Case for the battery and power board, behind the calf of a powered ankle. Datum: middle of the lid seam, mm; x back, y up, z left.

- Seam: x ±24.5, z ±41.5, the front bowed out to x −26 in the middle. The lid has an M3 screw at x −21.3, which goes into an insert, 4 × 5, melted into the case, and a hook under the rear rim at z 9.
- Power switch: in the lid's right flank at y 15, reaching in to z −21.5. Its panel, x ±14 at z −42, runs on down the case.
- Mount: a bar, top at y −52, front at x 4.5; four M3 screws at x 14.5, z −9, 2, 13, 24.
- Battery: 35 × 75 × 44, upright edges rounded 3, 270 g, standing on y −45 at z 9; swapped daily.
- Power board: 35 × 80 × 1.6, upright against z −19.3, cut away above y 9 in front of x 8; screws at (−6.5,6), (12.8,27.2).
- Battery socket: 15.5 × 8.2 × 16, upright, mouth at (−15.6,13,−29.4); side grips start 9.5 above its foot.
- Stop socket: right flank, (12,−24), body 5.6 × 8.2, screws 6.7 above and below.
- Leads, 11.4 × 6.8 together, leave downward at x −2.7, z −29.

Indoors; ten yearly.

So many holders in one box would need a costly mould. Sintered PA12 gives them all at once, and ten a year suit it.

Walls are 2 mm. A partition, also 2 mm, separates battery and board, so a shifting pack cannot touch the electronics. A swollen one can still harm them: once the 0.3 mm of play on that side is gone it bows the partition, and the board, which hangs on it, bends too. A pack that no longer slides in and out freely must be taken out of use. The board screws to posts that hold it 4 mm off the partition, with room for parts on its back. Ribs front and rear locate the battery with 0.3 mm of play.

The mounting screws go in from inside, their heads sunk beneath the battery, so the outside stays clean and they are reached once the pack is out.

The battery socket stands on a ledge between two cheeks that snap into its grips. The cheeks take the pull of daily unplugging, and the ledge takes the push. A ledge under the socket's outer end alone would bear only 2 mm of its 15.5, and the plug pushes 5.8 mm inward of that, so the socket would tip and the board's leads take the load. Two arms therefore carry the ledge on, one along the front wall to z −24.5 and one under the rear cheek to z −31. Each reaches 2 mm under the socket's side and clears the 3.4 mm leads by 0.4 mm. With the front arm alone the push would fall only 0.6 mm inside the line about which the socket tips; with both it falls 1.9 mm inside.

A lip, 2 mm high, locates the lid, and the thickened rim below it catches the hook. In front of the bar a chin leads the cables down.

CAD program (CadQuery, mm):

```python
"""Battery case."""

import math
import cadquery as cq

CASE_BOTTOM, CASE_FLOOR, LID_TOP, CASE_WALL = -52, -49, 38, 2
CASE_ROWS = [(CASE_FLOOR, -20.7, 24.5, 38.8, 20, 7.75), (-26, -22.5, 25, 40.8, 17, 6.5), (0, -24.5, 24.5, 41.5, 3, 1.5)]
CHIN_ROWS = [(-66, -1.8, 3.6, 32.5), (-63, -3.6, 4, 35), (-59.5, -4.9, 4, 36.2), (-56, -6.6, 4, 37.5), (-53, -10, 4, 38.1), (-50.2, -16, 4, 38.2)]
LID_SCREW_X = -21.3
BATTERY, BATTERY_Y, BATTERY_Z = (35, 75, 44), -45, 9
PANEL_HALF = 14
PANEL_END = -33
CASE_SCREWS = [(14.5, z) for z in (-9, 2, 13, 24)]
CASE_SCREW_SEAT, CABLE_WAY_AT = CASE_BOTTOM + 3.5, (-29, -2.7)
POWER_BOARD, POWER_Z, POWER_HOLES, POWER_NOTCH = (35, 80, 1.6), -19.3, [(6.5, 55), (-12.8, 76.2)], (-8, 58)  # the board is cut away behind the switch
PANEL_Z = -42
STOP_SOCKET_AT = (12, -24)
STOP_SCREW_Y = 6.7
XT60_LENGTH = 16
XT60_T = 8.2
GRIP_EDGE, CLIP_Z = 9.5, (-36.2, -31)
XT60_AT = (-15.6, 13, -29.4)  # the mouth of the battery's socket, upright in the front corner and clear of the switch

ALONG_X = "YZ"  # sketches are (y, z)
ALONG_Y = "ZX"  # sketches are (z, x)


def polar(radius, degrees, about=(0, 0)):
    return about[0] + radius * math.cos(math.radians(degrees)), about[1] + radius * math.sin(math.radians(degrees))


def rounded(corners):
    """A polygon whose corners are (x, y) or (x, y, radius)."""
    turns = []
    for k, corner in enumerate(corners):
        here, radius = cq.Vector(*corner[:2]), corner[2] if len(corner) > 2 else 0
        if not radius:
            turns.append([here])
            continue
        back, on = ((cq.Vector(*other[:2]) - here).normalized() for other in (corners[k - 1], corners[(k + 1) % len(corners)]))
        half = back.getAngle(on) / 2
        reach = radius / math.tan(half)
        middle = here + (back + on).normalized() * (radius / math.sin(half) - radius)
        turns.append([here + back * reach, middle, here + on * reach])
    edges = []
    for k, turn in enumerate(turns):
        if len(turn) == 3:
            edges.append(cq.Edge.makeThreePointArc(*turn))
        edges.append(cq.Edge.makeLine(turn[-1], turns[(k + 1) % len(turns)][0]))
    return cq.Wire.assembleEdges(edges)


def block(x0, x1, y0, y1, radius=0):
    return rounded([(x0, y0, radius), (x1, y0, radius), (x1, y1, radius), (x0, y1, radius)])


def pad(wire, start, end, on="XY"):
    return cq.Workplane(on).workplane(offset=start).placeSketch(cq.Sketch().face(wire)).extrude(end - start)


def posts(points, diameter, start, end, on="XY"):
    return cq.Workplane(on).workplane(offset=start).pushPoints(points).circle(diameter / 2).extrude(end - start)


def loft(sections, ruled=False):
    """A solid through (y, wire) sections."""
    return cq.Solid.makeLoft([wire.moved(cq.Plane.named(ALONG_Y, (0, y, 0)).location) for y, wire in sections], ruled)


def both_halves(half):
    return rounded(half + [(-corner[0], *corner[1:]) for corner in half[::-1]])


def case_section(row, inset=0):
    _, front, rear, half, along, across = row
    front, rear, half = front + inset, rear - inset, half - inset
    flank = [(half - across, front, 1.5), (half, front + along, 1.5), (half, rear, 7 - inset)]
    return rounded([(0, front - 1.5, 60), *flank, *[(-z, x, r) for z, x, r in flank[::-1]]])


def case_body(rows, inset=0):
    return loft([(row[0], case_section(row, inset)) for row in rows], ruled=True)


def case_bottom():
    """The rounded edge under the case."""
    radius = CASE_FLOOR - CASE_BOTTOM
    quarter = [polar(radius, angle, (radius, CASE_FLOOR)) for angle in (180, 205, 230, 255, 270)]
    return loft([(y, case_section(CASE_ROWS[0], inset)) for inset, y in quarter])


def case_chin():
    """The flanks and the bottom flow down into it, in front of the bar."""
    return loft([(y, both_halves([(half + 0.45 * front, front, 2), (half, 1, 2), (half, rear, 2)])) for y, front, rear, half in CHIN_ROWS])


deep, _, wide = BATTERY
wall_z = BATTERY_Z - wide / 2 - 0.3
board_holes = [(-x, CASE_FLOOR + y) for x, y in POWER_HOLES]
x, y = STOP_SOCKET_AT
stop_screws = [(x, y + STOP_SCREW_Y), (x, y - STOP_SCREW_Y)]

case = cq.Workplane(obj=case_body(CASE_ROWS).fuse(case_bottom(), case_chin()).clean())
# the switch panel runs on down the flank
panel = rounded([(PANEL_END, PANEL_Z + 5), (PANEL_END, PANEL_Z + 3), (PANEL_END + 10, PANEL_Z, 20), (0, PANEL_Z), (0, PANEL_Z + 5)])
case = (
    case.union(pad(panel, -PANEL_HALF, PANEL_HALF, ALONG_X))
    .union(pad(block(x - 3.6, x + 3.6, y - 10, y + 10, 1), PANEL_Z, PANEL_Z + 4))
    .cut(case_body(CASE_ROWS, CASE_WALL))
)
rim = pad(case_section(CASE_ROWS[-1], CASE_WALL + 1.4), -2, 2, ALONG_Y)
case = case.union(pad(case_section(CASE_ROWS[-1], 1), -2, 0, ALONG_Y).cut(rim))
case = case.union(pad(case_section(CASE_ROWS[-1], CASE_WALL + 0.5), 0, 2, ALONG_Y).cut(rim))  # lip for the lid
cable_way = pad(block(-3.8, 3.8, -5.8, 5.8, 1), CHIN_ROWS[0][0], CASE_FLOOR + 1, ALONG_Y)
case = case.cut(cable_way.translate((CABLE_WAY_AT[1], 0, CABLE_WAY_AT[0])))  # cable way
case = case.cut(pad(block(-70, CASE_BOTTOM - 0.5, CABLE_WAY_AT[0] - 4, CABLE_WAY_AT[0] + 6, 1.5), -16, 8, ALONG_X))

# inside: a partition carries the power board, and ribs hold the battery
partition = rounded([(-20, CASE_FLOOR), (23, CASE_FLOOR), (23, -2), (17, -2), (17, 30), (-17, 30), (-17, -2), (-23.5, -2)])
case = case.union(pad(partition, wall_z - 2, wall_z))
case = case.cut(pad(block(-22, -8, CASE_FLOOR + POWER_NOTCH[1], LID_TOP), wall_z - 2.1, wall_z + 0.1))  # for the battery's leads, and for fingers round its plug
case = case.union(posts(board_holes, 5, POWER_Z, wall_z - 1))
case = case.cut(posts(board_holes, 1.75, POWER_Z, wall_z - 0.8))
for z in (POWER_Z + 0.2, POWER_Z - POWER_BOARD[2] - 1.4):
    case = case.union(pad(block(-4, 4, CASE_FLOOR, CASE_FLOOR + 1.5), z, z + 1.2))
case = (
    case.union(pad(block(-2, 10, CASE_FLOOR, -10), BATTERY_Z + wide / 2 + 0.3, BATTERY_Z + wide / 2 + 2.3))
    .union(pad(block(3, 5, CASE_FLOOR, -10), BATTERY_Z + wide / 2 + 2, 38))
    .union(pad(block(-19, 23.5, CASE_FLOOR - 1, BATTERY_Y), wall_z, BATTERY_Z + wide / 2 + 0.3))
)
for z in (BATTERY_Z - 15, BATTERY_Z + 15):
    case = case.union(pad(block(deep / 2 + 0.3, 23.5, CASE_FLOOR, -2), z - 1, z + 1))
    case = case.union(pad(rounded([(-20.5, CASE_FLOOR), (-deep / 2 - 0.3, CASE_FLOOR), (-deep / 2 - 0.3, -2), (-23.5, -2)]), z - 1, z + 1))
case = (
    case.union(pad(rounded([(-23, -20), (-deep / 2 - 0.3, -12), (-deep / 2 - 0.3, 0), (-25, 0)]), -4, 4))
    .cut(posts([(0, LID_SCREW_X)], 8.4, 0, 3, ALONG_Y))
    .cut(posts([(0, LID_SCREW_X)], 4, -8, 0, ALONG_Y))
    .cut(posts([(z, x) for x, z in CASE_SCREWS], 3.6, CASE_BOTTOM, CASE_SCREW_SEAT, ALONG_Y))
    .cut(posts([(z, x) for x, z in CASE_SCREWS], 6.4, CASE_SCREW_SEAT, BATTERY_Y, ALONG_Y))
)

# The battery's socket stands on a ledge between two cheeks, which snap into its grips
half, barb = XT60_T / 2 + 0.1, GRIP_EDGE + 0.1
clip = pad(block(-half - 3.3, half + 1.5, -2, 0), -38.8, -35.2)
# The ledge's two arms bear the plug's push, and leave the leads free between them
clip = (
    clip.union(pad(block(-half - 3.3, 2.1 - half, -2, 0), -38.8, -24.5))
    .union(pad(block(half - 2.1, half + 1.5, -2, 0), -40, CLIP_Z[1]))
    .union(pad(block(-half - 3.3, -half, -2, 3), -38.8, CLIP_Z[1]))
    .union(pad(block(half, half + 1.5, -2, 1.5), -40, CLIP_Z[1]))
)
cheek = [(0, 0), (1.4, 0), (1.4, barb + 3), (0.4, barb + 3), (-0.6, barb + 1), (-0.6, barb), (0, barb)]
for way in (1, -1):
    clip = clip.union(pad(rounded([(way * (half + across), up) for across, up in cheek]), *CLIP_Z))
case = case.union(clip.translate((XT60_AT[0], XT60_AT[1] - XT60_LENGTH, 0)))

case = (
    case.union(posts(stop_screws, 5.5, PANEL_Z + 1, PANEL_Z + 5.5))
    .cut(pad(block(x - 3, x + 3, y - 4.3, y + 4.3), PANEL_Z, PANEL_Z + 6))  # stop socket
    .cut(posts(stop_screws, 1.75, PANEL_Z, PANEL_Z + 6))
)

result = case
```
